- Frames the smoked window on a robot's face and hides the window's cut edge at the sides and below.
- Datum: the window's lower edge and centreline, seen square on.
- Window: 240 wide at the bottom, 374 at the top, 94 high, lower corners rounded to 24. It is 1.6 mm thick and lies on the cover's surface.
- Cover: black ABS, leaning back about 15 degrees at the window's foot and 17 at its top. "Square on" means square to a plane that leans back 14 degrees. Its front bulges gently (radius about 2,800) and turns into round corners of about 120 at the sides, which the frame must follow.
- No holes may be made in the cover.
- Handled and wiped daily, with no other load.
- Build rate: 200 a year. A small mould is affordable.

The strip has to follow a surface that curves and leans, with two clean edges in view. Cutting it from formed sheet would mean routing both edges of a flimsy strip, so I mould it in ABS. It is slender enough for a small tool, and it bonds well to an ABS cover.

It is a U, open at the top. The band is roughly 9 mm wide and 2.6 thick. That puts it 1 mm above the window, so a wiping cloth meets the trim before the window's edge.

Its back copies the cover's surface with 0.1 mm left for adhesive, and that face is also where the mould parts. Both edges have 0.7 degrees of draft. The ends stop just short of the window's top. Hands and cloths pass over its front daily, so the front's edges are rounded to 0.5 mm all round; left plain, the inner ones would narrow to under 70 degrees near the top. The round ends above the window's surface, so the window's cut edge stays hidden. The corners of the two ends are rounded to 1 mm, as the outer ones would otherwise be points of about 55 degrees.

The model, in FreeCAD:

```python
"""Face trim. Built on the plane of the face, which leans back 14 degrees: X across, Y up, Z out of the cover.
The origin is on the centreline, 46.4 above the window's lower edge."""

import math
import FreeCAD as App
import Part
from FreeCAD import Vector

HOOD_Z, HOOD_TILT = 1043, 22.3                # plane of the hood's rim
HOOD_ROWS = [(-20, -356, 244.5, 108, 173), (80, -283, 232.5, 121, 145), (180, -201, 220.5, 134, 117)]
HOOD_CROWN = 2800
HOOD_BACK_R = 46
FACE_TOP, FACE_BOTTOM, FACE_HALF, FACE_R, TRIM_WIDE = 1073, 982, (120, 187), 24, 9
EYE_Z = 1027
X = Vector(1, 0, 0)
Y = Vector(0, 1, 0)
HOOD_PLANE = App.Placement(Vector(0, 0, HOOD_Z), App.Rotation(X, HOOD_TILT))


def cos(degrees):
    return math.cos(math.radians(degrees))


def arc(a, b, c):
    return Part.Arc(a, b, c).toShape()


def line(a, b):
    return Part.makeLine(a, b)


def plan(z, front, half, r, back, back_r, crown):
    """A level outline: crowned front, round corners, straight sides and back."""
    big = Vector(0, front + crown, z)
    c = Vector(half - r, front + crown - math.sqrt((crown - r) ** 2 - (half - r) ** 2), z)
    out, k = (c - big).normalize(), Vector(half - back_r, back - back_r, z)
    right = [c + out * r, c + (out + X).normalize() * r, c + X * r,
             k + X * back_r, k + (X + Y).normalize() * back_r, k + Y * back_r]
    left = [Vector(-p.x, p.y, z) for p in right[::-1]]
    return Part.Wire([arc(left[5], Vector(0, front, z), right[0]), arc(*right[:3]), line(*right[2:4]), arc(*right[3:]),
                      line(right[5], left[0]), arc(*left[:3]), line(*left[2:4]), arc(*left[3:])])


def lean(rows, k, column):
    """How much wider than the wall a level cut through it is, at one row."""
    a, b = rows[max(k - 1, 0)], rows[min(k + 1, len(rows) - 1)]
    return math.hypot(1, (b[column] - a[column]) / (b[0] - a[0]))


def hood_wall(inset):
    """The hood as a solid, seen from the plane of the face."""
    rows = HOOD_ROWS
    wires = [plan(h, front + inset * lean(rows, k, 1), half - inset, r - inset, back - inset * lean(rows, k, 4),
                  HOOD_BACK_R - inset, HOOD_CROWN - inset)
             for k, (h, front, half, r, back) in enumerate(rows)]
    wall = Part.makeLoft(wires, True, False, False, 8)
    wall.Placement = FACE_PLANE.inverse() * HOOD_PLANE
    return wall


FIT = 0.2                                     # play round the window, besides what the draft takes up
FACE_LEAN = 14
TRIM_T = 2.6
BOND = 0.1
EDGE_R, END_R = 0.5, 1                        # round the front, and at the corners of the two ends
FACE_PLANE = App.Placement(Vector(0, -288, EYE_Z), App.Rotation(X, 90 - FACE_LEAN))


def face_outline(grow, top, z):
    """The face seen square on: a trapezium with round lower corners."""
    low, high = ((level - EYE_Z) / cos(FACE_LEAN) for level in (FACE_BOTTOM, FACE_TOP))
    slope = (FACE_HALF[1] - FACE_HALF[0]) / (high - low)
    wide = math.hypot(1, slope)
    high -= top
    half = FACE_HALF[0] + slope * (high - low) + grow * wide
    r = FACE_R + grow
    c = Vector(FACE_HALF[0] + FACE_R * (slope - wide), low + FACE_R, z)
    out = Vector(1, -slope, 0).normalize()
    right = [c - Y * r, c + (out - Y).normalize() * r, c + out * r, Vector(half, high, z)]
    left = [Vector(-p.x, p.y, z) for p in right[::-1]]
    return Part.Wire([line(left[3], right[0]), arc(*right[:3]), line(*right[2:]),
                      line(right[3], left[0]), line(*left[:2]), arc(*left[1:])])


def face_block(grow, top, draft):
    """The outline taken 110 back from Z 20, widening by the draft angle."""
    wider = 110 * math.tan(math.radians(draft))
    return Part.makeLoft([face_outline(grow, top, 20), face_outline(grow + wider, top - wider, 20 - 110)], True, True)


shell = face_block(TRIM_WIDE, 0.7, 0.7)
shell = shell.cut(face_block(FIT + 0.7, -5, -0.7))
shell = shell.common(hood_wall(-TRIM_T - BOND))
shell = shell.cut(hood_wall(-BOND))
part = shell.Solids[0]


def middle_tangent(edge):
    return edge.tangentAt((edge.FirstParameter + edge.LastParameter) / 2)


def middle_normal(face):
    u0, u1, v0, v1 = face.ParameterRange
    return face.normalAt((u0 + u1) / 2, (v0 + v1) / 2)


ends = sorted(part.Faces, key=lambda f: f.CenterOfMass.y)[-2:]
part = part.makeFillet(END_R, [e for end in ends for e in end.Edges if abs(middle_tangent(e).z) > 0.9])
front = [e for f in part.Faces if middle_normal(f).z > 0.3 for e in f.Edges]
# an edge that counts twice is a smooth join within the front
part = part.makeFillet(EDGE_R, [e for e in front if sum(e.isSame(other) for other in front) == 1])

result = part
Part.show(result)
```
